- Two portals run on one track. This part trips the other portal's inductive switch before their buffers touch.
- It hangs under a carriage shoe. Datum: the middle of the shoe's underside, on the switches' line; y points to the other portal.
- Shoe: 200 mm long in y, 28 mm thick, with two 6.6 mm holes on the line, at y = ±80, for this part's screws.
- The other portal's shoe is the same, at the same height, and stands at y = 400 when the buffers touch.
- Its switch sits at the middle of that shoe, with its face 1 mm below the underside. Range 4 mm, steel targets.
- It must trip 200 mm before contact.
- A guide block's side runs 15 mm to one side of the line.
- Dust and spatter; no load but its own weight.
- 40 a year.

Contact comes at 400 mm and the warning 200 mm earlier, so the tip must reach y = 600. The other shoe then passes over it, which means the free part has to lie below the shoes' undersides.

It is one S235 bar shape, 700 long, 33 high and 12 thick, laser cut from plate. Its heel, 200 mm long, bears on the shoe. Beyond that, the top edge steps down 2.6 mm. This clears the passing shoe and leaves 1.6 mm to the switch's face, well inside its range.

At 12 mm thick it stays 9 mm clear of the guide block. Standing on edge, the 500 mm overhang sags only about 0.04 mm under its own weight, so the gap holds to the tip.

Two M6 threads in the heel, 160 apart and 14 deep, take screws from above through the shoe.

The part in OpenSCAD (millimetres):

```openscad
// Approach cam. Hangs under a shoe and reaches under the other portal's switch. x is measured from the track's middle, so the switches' line is x = 430

$fn = 96;
eps = 0.01;

TUBE_H = 120;
TUBE_Z = 40;
TUBE_TOP = TUBE_Z + TUBE_H;
SEAT_BAR = 18;
SEAT_STOCK = 0.4;
SEAT_T = SEAT_BAR - SEAT_STOCK;
SEAT_TOP = TUBE_TOP + SEAT_T;
CAM_X = 430;
CAM_Z = 192;
CAM_T = 12;
CAM_H = 50;
APPROACH_GAP = 200;  // the switch trips APPROACH_GAP before the buffers meet
APPROACH_CAM_H = 33;
APPROACH_SCREW_Y = 80;
BLOCK_H = 42;
BLOCK_Y = 380;
SHOE_W = 200;
SHOE_Z = SEAT_TOP + BLOCK_H;
POST_L = 200;
BUFFER_L = 100;
BUMPER = BLOCK_Y + POST_L / 2 + BUFFER_L;
EDGE_BREAK = 0.3;  // on the open cut edges of pieces too large to tumble
DRILL_POINT = tan(31);

// A tapped hole, down from z = 0. Threads stand at their major diameter.
module tapped(m, pitch, depth) {
    drill_r = (m - pitch) / 2;
    end = depth + 2 * pitch;
    rotate_extrude()
        polygon([[0, eps], [m / 2, eps], [m / 2, -depth], [drill_r, -depth],
                 [drill_r, -end], [0, -end - drill_r * DRILL_POINT]]);
}

// A convex outline in y and z, as a sheet with chamfers on both sides.
module sheet(outline, t, size) {
    rotate([90, 0, 90])
        hull() {
            linear_extrude(height = t, center = true)
                offset(delta = -size) polygon(outline);
            linear_extrude(height = t - 2 * size, center = true)
                polygon(outline);
        }
}

module approach_cam_blank() {
    heel = SHOE_W / 2;
    tip = 2 * (BUMPER - BLOCK_Y) + APPROACH_GAP;
    top = CAM_Z + CAM_H / 2 - SHOE_Z;
    slope_foot = heel + 10 * APPROACH_CAM_H / -top;  // where the heel's slope would reach the lower edge

    translate([CAM_X, 0, 0]) {
        // the arm, over the whole length
        sheet([[-heel, -APPROACH_CAM_H], [tip, -APPROACH_CAM_H], [tip, top], [-heel, top]],
              CAM_T, EDGE_BREAK);
        // the heel, up to the shoe
        sheet([[-heel, -APPROACH_CAM_H], [slope_foot, -APPROACH_CAM_H], [heel, 0], [-heel, 0]],
              CAM_T, EDGE_BREAK);
    }
}

difference() {
    approach_cam_blank();
    for (y = [-APPROACH_SCREW_Y, APPROACH_SCREW_Y])
        translate([CAM_X, y, 0])
            tapped(6, 1, 14);
}
```
